On a camera mast, a 37 mm square tube slides in a 44 mm one and is clamped by hand. This part sits on the 44 tube's end and does the clamping. Datum: the mast's axis and that tube end; x left, y rearward, z up.

- The 44 tube has 3.1 mm holes in its left face at y ±13, z −6 and −14.
- Both tubes are milled to size, 0.5 off each face, from stock with 3.5 corner radii. Their flats so end in an edge 1.2 from each corner.
- An M4 rod runs fore and aft at x −36, z 2.5. A 12 mm wide cam presses at y 17.5, and a knob at y −9. The cam's 7 mm pin lies along x at y 25 and ends at x −25.1; it needs a face there to slide on.
- Studs on the sliding tube, 1.2 high, must stop at z 0. Screw heads land at z 10.
- With the mast down, this part rests on a flat at z −19.

It holds 3 kg, with jolts of 90 N. It gets wet and gritty. 120 a year.

One piece has to be firm on the outer tube and springy round the inner one. I mill it from 6061 billet, which suits 120 a year, and slit it on the lever's side only.

The top 10 mm surrounds the sliding tube with an opening of 37.6 by 37.2. The smaller play is in the direction in which the lever closes, so little of its stroke is lost. The underside of this band overhangs the tube's end and stops the studs.

Below, the left side reaches down to −19. It has four M3 threads for set screws, whose tips stand in the tube's holes, and it rests on the flat. The lever's side is only 15 deep, and has 0.7 mm round the tube at front and rear, so it can close. The slit is 2.5 wide, between two lugs drilled for the rod. The corner beside the lever is nearly sharp, so that the pin's end keeps its face.

Plain inner corners are too round for the tubes. In the lower opening, a 2.1 radius overlaps the 44 tube's edges by 0.06 at the left corners, so the collar doesn't slide on, and in the band, a 2.05 radius leaves the sliding tube's edges only 0.02 at front and rear, instead of 0.1. So the cutter runs 0.3 further out along the diagonal in each corner of both openings, which gives every edge at least 0.2.

CAD program (FreeCAD, mm):

```python
"""Upper collar. Its top lies on z = 0 here, so the tube's end, the brief's datum, is at z = -10."""

import math
import FreeCAD as App
import Part
from FreeCAD import Vector

CLEAR = {2: 2.4, 2.5: 2.9, 3: 3.4, 4: 4.5, 5: 5.5, 6: 6.6}  # ISO 273 clearance holes
TUBE_R = 2
MIDDLE_TUBE = (44, 2, 120, 439)
TOP_TUBE = (37, 2, 258, 458)
GUIDE_PLAY = (0.6, 0.2)  # of a collar round the tube that slides in it: sideways, and the way that the lever closes it
COLLAR_BAND, COLLAR_SHALLOW, COLLAR_DEEP, COLLAR_WALL, COLLAR_SCREWS = 10, 15, 29, 3, [(y, z) for y in (13, -13) for z in (-16, -24)]
LUG_OUT = 17
LUG_FRONT = -9
LUG_REAR = 17.5
CLAMP_OUT = 11
CLAMP_DROP = 7.5
COLLAR_SLIT = 2.5
CORNER_RUN = 0.21  # of the cutter past each inner corner, in x and in y: 0.3 along the diagonal


def outline(*corners):
    """A flat face through corners (x, y) or (x, y, radius)."""
    points = [Vector(c[0], c[1], 0) for c in corners]
    bends = []
    for i, c in enumerate(corners):
        p = points[i]
        if len(c) == 2:
            bends.append((p, p, p))
            continue
        a = (points[i - 1] - p).normalize()
        b = (points[(i + 1) % len(points)] - p).normalize()
        angle = a.getAngle(b) / 2
        run = c[2] / math.tan(angle)
        mid = p + (a + b).normalize() * (c[2] / math.sin(angle) - c[2])
        bends.append((p + a * run, mid, p + b * run))
    edges = []
    for i, (start, mid, end) in enumerate(bends):
        if len(corners[i]) > 2:
            edges.append(Part.Arc(start, mid, end).toShape())
        edges.append(Part.LineSegment(end, bends[(i + 1) % len(bends)][0]).toShape())
    return Part.Face(Part.Wire(edges))


def span(x, y, z):
    """A block between limits."""
    return Part.makeBox(abs(x[1] - x[0]), abs(y[1] - y[0]), abs(z[1] - z[0]), Vector(min(x), min(y), min(z)))


def rounded(width, height, radius):
    x, y = width / 2, height / 2
    return outline((-x, -y, radius), (x, -y, radius), (x, y, radius), (-x, y, radius))


def pocket(face, place, depth):
    """A pocket of that outline, from the place down."""
    return face.translated(place).extrude(Vector(0, 0, -depth))


def collar_half(tube):
    return tube[0] / 2 + COLLAR_WALL


def tube_opening(width, height, radius, z, depth):
    """A pocket down from z, with its corners run out to clear the edges of a milled tube."""
    x, y = width / 2 - radius + CORNER_RUN, height / 2 - radius + CORNER_RUN
    runs = [Part.makeCylinder(radius, depth, Vector(i * x, j * y, z - depth)) for i in (-1, 1) for j in (-1, 1)]
    return pocket(rounded(width, height, radius), Vector(0, 0, z), depth).multiFuse(runs)


tube = MIDDLE_TUBE
guided = TOP_TUBE
s = -1
fit = 0.2

half, middle = collar_half(tube), (LUG_FRONT + LUG_REAR) / 2
plan = outline((-s * half, -half, 3), (s * half, -half, 3), (s * half, LUG_FRONT, 3.2), (s * (half + LUG_OUT), LUG_FRONT, 3), (s * (half + LUG_OUT), LUG_REAR, 3),
               (s * half, LUG_REAR, 3.2), (s * half, half, 0.5), (-s * half, half, 3))
step = outline((s * 60, -COLLAR_SHALLOW), (-s * 1, -COLLAR_SHALLOW, 6.5), (-s * 14, -COLLAR_DEEP - 1), (s * 60, -COLLAR_DEEP - 1))
step.Placement = App.Placement(Vector(0, -half, 0), App.Rotation(Vector(1, 0, 0), 90))

body = plan.extrude(Vector(0, 0, -COLLAR_DEEP))
body = body.cut(step.extrude(Vector(0, 2 * half, 0)))
body = body.cut(tube_opening(guided[0] + GUIDE_PLAY[0], guided[0] + GUIDE_PLAY[1], TUBE_R + 0.05, 0, COLLAR_BAND))
body = body.cut(tube_opening(tube[0] + fit, tube[0] + fit, TUBE_R + 0.1, -COLLAR_BAND, COLLAR_DEEP))
body = body.cut(pocket(rounded(tube[0] - 18 + fit, tube[0] + 1.4, TUBE_R + 0.1), Vector(s * 9, 0, -COLLAR_BAND), COLLAR_DEEP))  # room for the slit side to close
body = body.cut(span((0, s * 60), (middle - COLLAR_SLIT / 2, middle + COLLAR_SLIT / 2), (-COLLAR_DEEP, 0)))
body = body.cut(Part.makeCylinder(CLEAR[4] / 2, LUG_REAR - LUG_FRONT, Vector(s * (half + CLAMP_OUT), LUG_REAR, -CLAMP_DROP), Vector(0, -1, 0)))
for y, z in COLLAR_SCREWS:
    body = body.cut(Part.makeCylinder(3 / 2, COLLAR_WALL, Vector(-s * half, y, z), Vector(s, 0, 0)))

result = body.removeSplitter()
Part.show(result)
```
